- Side panel in a patrol robot's tower that carries the control electronics.
- Datum: floor height, and the line midway between two posts.
- The posts are 30 mm wide, 160 mm apart between centres, and run from 132 to 626 mm up. Their slots take M5 nuts at any height.
- Outer face: computer (1.1 kg), M4 screws on the midline at 224 and 346 mm; network hub (0.22 kg) at 366 and 434; safety relay (0.45 kg) at 468 and 570.
- Inner face: fuse block (0.09 kg), M4 at 520 mm, 50 mm to each side. Its leads, up to four a side and 6 mm thick, cross to the outer face near 450 mm.
- Mounting ears are 2 mm thick.
- Driving shocks of 3 g; dry air. 100 a year.

- **Load:** 1.86 kg at 3 g is 55 N over four corners, so strength decides nothing. Thread depth does.
- **Thickness:** I use 4 mm 5052-H32 and tap the M4 holes straight into it. A 6 mm screw through a 2 mm ear fills the thread and ends flush, so nothing pokes out on the other face, where units sit too.
- **Outline:** 190 × 400 mm, from 190 to 590 mm up. The width covers both posts to their outer edges. The height takes in every screw, with the M5 holes 15 mm from the ends.
- **Lead ways:** two 36 mm holes at 451 mm, 36 mm to each side. They take rubber grommets and leave room for the plugs as well as the leads.

It is a flat laser part with no bends. Any change of unit is a change of hole, which suits a small lot.

The part in build123d (millimetres):

```python
"""Computer panel."""

from build123d import *

PANEL_WAY = 36
NOZZLE_Z = 512
POST = 30
POST_Y = 80
PANEL_T, PANEL_EDGE = 4, 15
SIDE_PANEL_Z = (190, 590)
CONTACTOR = (60, 40, 40)
COMPUTER = (140, 110, 48)
NET_SWITCH = (100, 56, 26)
SAFETY_RELAY = (90, 90, 40)
EAR = 12
COMPUTER_Z = 285
NET_SWITCH_Z = 400
SAFETY_Z = 519
RELAY_Z = 530
FUSE_BLOCK = (40, 88, 28)
FUSE_Z = 520
FUSE_WAY = (36, 451)
CLEAR = {3: 3.4, 4: 4.5, 5: 5.5, 6: 6.6, 8: 9}
CUT = Mode.SUBTRACT
SIDES = (-1, 1)


def ears(size, x, z):
    return [(x, z + s * (size[1] + EAR) / 2) for s in SIDES]


def panel_screws(half, zs):
    return [(s * half, z) for s in SIDES for z in (zs[0] + PANEL_EDGE, zs[1] - PANEL_EDGE)]


def panel(width, zs, *holes):
    """A panel on the posts; y is the height above the floor, and holes are (points, diameter)."""
    with BuildPart() as piece:
        with BuildSketch():
            with Locations((0, sum(zs) / 2)):
                RectangleRounded(width, zs[1] - zs[0], 5)
            for points, d in holes:
                with Locations(*points):
                    Circle(d / 2, mode=CUT)
        extrude(amount=PANEL_T)
    return piece.part


COMPUTER_EARS = [p for size, z in ((COMPUTER, COMPUTER_Z), (NET_SWITCH, NET_SWITCH_Z), (SAFETY_RELAY, SAFETY_Z)) for p in ears(size, 0, z)]
RELAY_EARS, FUSE_EARS = ([(across, z) for _, across in ears(size, 0, 0)] for size, z in ((CONTACTOR, RELAY_Z), (FUSE_BLOCK, FUSE_Z)))
PANEL_WAYS, FUSE_WAYS = ([(s * x, z) for s in SIDES] for x, z in ((56, NOZZLE_Z), FUSE_WAY))
SIDE_PANEL_SCREWS = panel_screws(POST_Y, SIDE_PANEL_Z)

result = panel(2 * POST_Y + POST, SIDE_PANEL_Z, (SIDE_PANEL_SCREWS, CLEAR[5]), (COMPUTER_EARS + FUSE_EARS, 4), (FUSE_WAYS, PANEL_WAY))
```
